- Rear wall of the open slot through which a robot's laser scanner looks out. It also ties the brow above the slot to the shelf below.
- Datum: robot centre, on the shelf's top; y rearward.
- Scanner: axis at (0, -200), head 50 across, field of 270° facing forward. Nothing may stand in the field.
- Slot ceiling: underside at z 42, 1.5 thick.
- Brow: inner faces at x ±201; the slot ends there at y 4.
- Shelf: M4 threads at (0, -149) and (±167.2, -14.2).
- Hanging weight of brow and ceiling: about 1.5 kg.
- Fingers must not get from the slot to the electrics behind.
- Visible, dry, wiped daily. 200 a year.

The scanner leaves a 90° wedge blind behind it, so the wall can use that wedge and nothing more. From a flat middle 74 mm wide at y -160, two wings run back at 45° to the brow. They stay about 2 mm behind the edge of the field. The middle clears the scanner's head by 15 mm.

One strip of 1.5 mm DC01, laser-cut with two knees and three feet bent on the brake, closes the whole slot. Separate plates would leave joints for fingers and dust.

The wall rises to z 50, 6.5 mm above the ceiling's upper side. That hidden margin takes the weld stitches, and the joined parts are then powder coated together.

Each foot is 24 mm wide, turns backward out of sight and has a 4.5 mm hole. Three screws hold wall, ceiling and brow as one unit. Notches beside the feet free the bends.

CAD program (CadQuery, mm):

```python
"""Slot wall. Heights count from the floor: the shelf's top, the brief's datum, is at z = 241."""

from math import radians, sqrt, tan
import cadquery as cq

BODY_W = 410
SIDE_X = BODY_W / 2
SKIN = 1.5  # sheet of the covers
LAP_GAP = 1
INNER = -SKIN - LAP_GAP
SLOT_Z0, SLOT_Z1, SLOT_END_Y = 241, 283, 4
WALL_APEX_Y, WALL_TAB_AT = -160, 138
Y = (0, 1, 0)
Z = (0, 0, 1)
CLEAR = {3: 3.4, 4: 4.5, 5: 5.5, 6: 6.6, 8: 9}


def at(point, axis=Z, x_dir=None):
    """The place at a point, with its z along axis."""
    return cq.Location(cq.Plane(origin=point, xDir=x_dir, normal=axis))


SIDES = (1, -1)  # left, right
WALL_END_X = SIDE_X + INNER - SKIN
WALL_KNEE_X = WALL_END_X - (SLOT_END_Y - WALL_APEX_Y)  # the slot wall runs back at 45 degrees, along the edge of the scanner's field
WALL_TABS = [at((0, WALL_APEX_Y, SLOT_Z0), Z, Y)] + [
    at((s * (WALL_KNEE_X + WALL_TAB_AT), WALL_APEX_Y + WALL_TAB_AT, SLOT_Z0), Z, (-s, 1, 0)) for s in SIDES
]

knee, lean, tab_w = WALL_KNEE_X - SKIN * tan(radians(22.5)), SKIN * sqrt(0.5), 24
half = [
    (knee, WALL_APEX_Y + SKIN),
    (WALL_END_X - lean, SLOT_END_Y + lean),
    (WALL_END_X, SLOT_END_Y),
    (WALL_KNEE_X, WALL_APEX_Y),
]
wall = (
    cq.Workplane("XY", origin=(0, 0, SLOT_Z0))
    .polyline(half + [(-x, y) for x, y in half[::-1]])
    .close()
    .extrude(SLOT_Z1 + 8 - SLOT_Z0)
)
# the inside radius of a fold is one thickness
wall = wall.edges("|Z").edges(">>Y[1]").fillet(SKIN)
wall = wall.edges("|Z").edges("<Y").fillet(2 * SKIN)

# A folded tab: its section lies in x and z, its width along y.
tab = (
    cq.Workplane("XZ")
    .moveTo(0, 10)
    .lineTo(0, 2 * SKIN)
    .tangentArcPoint((2 * SKIN, 0), relative=False)
    .lineTo(18, 0)
    .lineTo(18, SKIN)
    .lineTo(2 * SKIN, SKIN)
    .tangentArcPoint((SKIN, 2 * SKIN), relative=False)
    .lineTo(SKIN, 10)
    .close()
    .extrude(tab_w / 2, both=True)
    .copyWorkplane(cq.Workplane("XY", origin=(0, 0, SKIN)))
    .pushPoints([(11, 0)])
    .hole(CLEAR[4], 3)
)
relief = cq.Workplane("XY").box(10, tab_w + 2 * SKIN, 3 * SKIN, centered=(True, True, False))

for place in WALL_TABS:
    wall = wall.cut(cq.Workplane(obj=relief.val().moved(place)))
    wall = wall.union(cq.Workplane(obj=tab.val().moved(place)))

result = wall
```
